- Drives a drone's rotor: sits on the motor's shaft and turns an acetal crown gear at right angles to it.
- Crown gear: 46 teeth, module 0.3, teeth between 6.7 and 7.5 mm from the rotor axis. Their tips are 1.14 mm and their roots 1.83 mm from the motor's axis.
- Speeds at full throttle: rotor 8,750 rpm, motor 44,700 rpm.
- Motor shaft: 1.0 mm, knurled. It points at the rotor axis and stands 5 mm out of the motor, whose face is 9 mm from that axis. A boss 0.5 mm high surrounds the shaft.
- Torque: up to 1.05 mN m, when the controller limits the current.
- No lubrication after assembly; some dust.
- 1,200,000 a year.

The speeds call for 44,700 / 8,750 = 5.1, so 46 teeth need 9 here. Nine is few. At 20 degrees of pressure angle and a profile shift of 0.3 the teeth would be undercut. At 25 degrees and a shift of 0.3 the limit is 2 x 0.7 / sin² 25° = 7.8 teeth, so nine come out whole.

At 1.2 million a year moulding is the only cheap way. Nylon runs dry and quietly on acetal. The tip radius is 1.7 mm and the root 1.04 mm, which leaves 0.13 and 0.10 mm to the gear's roots and tips.

The tooth force is 1.05 / 1.35 = 0.78 N. Taken at the tip over the gear's 0.8 mm face, it bends the root with about 18 MPa, which nylon stands. The width is 2.6 mm, so the gear's face is covered without exact placing on the shaft. The 0.98 mm bore presses onto the knurl, with 0.55 mm of wall under the teeth.

The model, in FreeCAD:

```python
"""Pinion. Involute teeth."""

import math
import FreeCAD as App
import Part
from FreeCAD import Vector

MOTOR_SHAFT = 1.0
MODULE = 0.3
PINION_TEETH = 9
PRESSURE = 25
SHIFT = 0.3
BACKLASH = 0.03
PINION_W = 2.6
PINION_ROOT = 1.04
PINION_TIP = 1.7
PINION_BORE = MOTOR_SHAFT - 0.02
SIDES = (1, -1)


def tan(degrees):
    return math.tan(math.radians(degrees))


def polar(r, degrees):
    return Vector(r * math.cos(math.radians(degrees)), r * math.sin(math.radians(degrees)), 0)


def line(start, end):
    return Part.LineSegment(start, end).toShape()


def spline(points):
    curve = Part.BSplineCurve()
    curve.interpolate(points)
    return curve.toShape()


def pinion_half_angle(r):
    """Half the angle that a tooth of the pinion takes at the radius r."""
    pitch = MODULE * PINION_TEETH / 2
    involute = lambda a: math.tan(a) - a
    thick = MODULE * (math.pi / 2 + 2 * SHIFT * tan(PRESSURE)) - BACKLASH
    return thick / (2 * pitch) + involute(math.radians(PRESSURE)) - involute(math.acos(min(pitch * math.cos(math.radians(PRESSURE)) / r, 1)))


pitch = MODULE * PINION_TEETH / 2
root, base, tip = PINION_ROOT, pitch * math.cos(math.radians(PRESSURE)), PINION_TIP
flank = [(r, math.degrees(pinion_half_angle(r))) for r in (base, (3 * base + tip) / 4, (base + tip) / 2, tip)]
edges = []
for k in range(PINION_TEETH):
    turn, step = 360 * k / PINION_TEETH, 360 / PINION_TEETH
    for way in SIDES:
        edges.append(line(polar(root, turn + way * flank[0][1]), polar(base, turn + way * flank[0][1])))
        edges.append(spline([polar(r, turn + way * a) for r, a in flank]))
    edges.append(line(polar(tip, turn - flank[-1][1]), polar(tip, turn + flank[-1][1])))
    edges.append(line(polar(root, turn + flank[0][1]), polar(root, turn + step - flank[0][1])))
profile = Part.Face(Part.Wire(Part.sortEdges(edges)[0]))
part = profile.extrude(Vector(0, 0, PINION_W))
part = part.cut(Part.makeCylinder(PINION_BORE / 2, PINION_W + 2, Vector(0, 0, -1)))

result = part
Part.show(result)
```
